A platform drives itself along a rail by a toothed belt that lies still in the rail's top slot. Two idlers turn the belt out of the slot and up to a drive pulley. Design the idler.

- Belt: 6 mm wide, 2.4 mm thick over its teeth. Its smooth back touches the idler and lies 11.8 mm below the rail's top face.
- Slot mouth: 8.2 mm wide. The idler dips into it.
- Bearing: 626 (6 x 19 x 6 mm) on an M6 axle. The axle's screw head and spacer are 10 mm across and must clear the rail's top. Axle height follows from the idler.
- The two axles are 46 mm apart, and both belt strands rise between the idlers.
- Belt tension up to 310 N, turned through 95 degrees; belt speed 100 mm/s.
- Indoor dust, no lubrication.
- 600 a year.

The diameter has a window. Below 2 x (11.8 + 5) = 33.6 mm the screw head touches the rail; above 46 - 2 x 2.4 = 41.2 mm the two belt strands rub. I take 40 mm, which leaves 3 mm over the rail and 1.2 mm between the strands.

The width is 7 mm: it covers the 6 mm belt and leaves 0.6 mm on each side in the slot. Acetal suits this, since it may brush the slot dry. The belt presses on it with only 310 / (20 x 6) = 2.6 MPa.

The bearing is pressed into an 18.91 mm seat, 6 mm deep, against a 1 mm lip with a 16 mm hole. There is no room for a circlip in 7 mm, and none is needed: the lip stops the idler one way and the slot's sides keep it from walking off the other way.

It is turned from rod and faced to width, with 0.4 mm chamfers on the rim.

CAD program (OpenSCAD, mm):

```openscad
// Belt idler.

$fn = 96;

IDLER_D = 40;
IDLER_W = 7;
TYRE_BORE = 18.91;
TYRE_LIP = 16;
CHAMFER = 0.4;
SEAT_DEPTH = 6;
LEAD_IN = 0.5;
eps = 0.01;

// A disc with both rims chamfered.
module disc(d, h, c) {
    hull() {
        cylinder(d = d, h = h - 2 * c, center = true);
        cylinder(d = d - 2 * c, h = h, center = true);
    }
}

// A bore for a bearing or a pilot, with its lead-in; its mouth is at z = 0.
module seat(d, depth) {
    translate([0, 0, -depth])
        cylinder(d = d, h = depth + eps);
    translate([0, 0, -LEAD_IN])
        cylinder(r1 = d / 2, r2 = d / 2 + LEAD_IN + eps, h = LEAD_IN + eps);
}

difference() {
    disc(IDLER_D, IDLER_W, CHAMFER);
    cylinder(d = TYRE_LIP, h = IDLER_W + 2 * eps, center = true);
    translate([0, 0, IDLER_W / 2])
        seat(TYRE_BORE, SEAT_DEPTH);
}
```
